- Lower front hinge of a camera lift on a sewer crawler. It joins a pair of lift arms and lets them swing together from 8° to 65°.
- Measured each way from the crawler's middle plane:
  - arms: 5 mm thick, inner faces at 18 mm, bores of 8 mm;
  - loose spacer rings, bore 8.1 mm, between arms and rails;
  - rails: from 29 to 37 mm, bores of 8 mm, in which the hinge turns.
- The two arms must stay parallel under uneven load.
- Worst load 400 N across the hinge, when the crawler drives into something with its camera raised.
- Sewage and grit, washed down with water.
- 40 a year.

One shaft right across does two jobs: it is the hinge, and, by its knurled seats, it ties the arms so that neither can lag. It is turned from 303 stainless, which stands the wet without a coating.

The middle is 12 mm thick. Its shoulders hold the arms 36 mm apart, and the thick part resists twist between them. The arms press onto seats that are turned to 8.02 mm and then given a straight knurl, 8.10 to 8.15 mm over the ridges. Plain seats wouldn't tie the arms safely: in a reamed bore at the top of H7, 8.015 mm, only 0.005 mm of interference is left, and an arm slips at about 3 N m, or 16 N at the end of its 200 mm. In the same bore the knurl's 50 ridges, 4 mm long, bite at least 0.042 mm deep. They bear on 8.4 mm² of the arm, and at 205 MPa, the yield of its 304 sheet, they hold 7 N m, or 35 N at the arm's end, before friction is counted. The ridges stop 0.5 mm short of the arm's faces, clear of the spacer rings. The arms are pressed on in a jig that holds them parallel. Beyond the seats the shaft drops to 7.95 mm, so that the arms pass the ends freely and the shaft turns in the rails' 8 mm bores. It ends flush with the rails' outer faces, 74 mm over all.

Each end carries 200 N. From the middle of the arm to the middle of the rail is 12.5 mm, so the moment is 2.5 N m and the 8 mm section sees 50 MPa. The ends are chamfered so that they start easily in the rails.

CAD program (CadQuery, mm):

```python
"""Pivot shaft."""

import cadquery as cq

PRESS = 0.02
RUN = 0.05
ARM_T = 5
PIVOT_D = 8
INNER_X = 18
SIDE_X = 29
SHAFT_D = 12
RAIL_T = 8
KNURL_D = 8.12  # over the ridges; 8.10 to 8.15 will do
RIDGES, RIDGE_W, RIDGE_L = 50, 0.3, 4

arm_x = INNER_X
end = SIDE_X + RAIL_T

half = [(SHAFT_D, arm_x - 0.4), (SHAFT_D - 0.8, arm_x), (PIVOT_D + PRESS, arm_x), (PIVOT_D + PRESS, arm_x + ARM_T - 0.2), (PIVOT_D - RUN, arm_x + ARM_T)]
half += [(PIVOT_D - RUN, end - 0.4), (PIVOT_D - RUN - 0.8, end), (0, end)]
profile = half + [(d, -z) for d, z in reversed(half)]
shaft = cq.Workplane("XZ").polyline([(d / 2, z) for d, z in profile]).close().revolve(360, (0, 0), (0, 1))

# The straight knurl that ties the arms: each ridge is the corner of a square bar sunk in the seat
ridge_r = KNURL_D / 2 - RIDGE_W / 2**0.5
ridges = (
    cq.Workplane("XY")
    .workplane(offset=arm_x + (ARM_T - RIDGE_L) / 2)
    .polarArray(ridge_r, 0, 360, RIDGES)
    .polygon(4, RIDGE_W * 2**0.5)
    .extrude(RIDGE_L)
)

result = shaft.union(ridges).union(ridges.mirror("XY"))
```
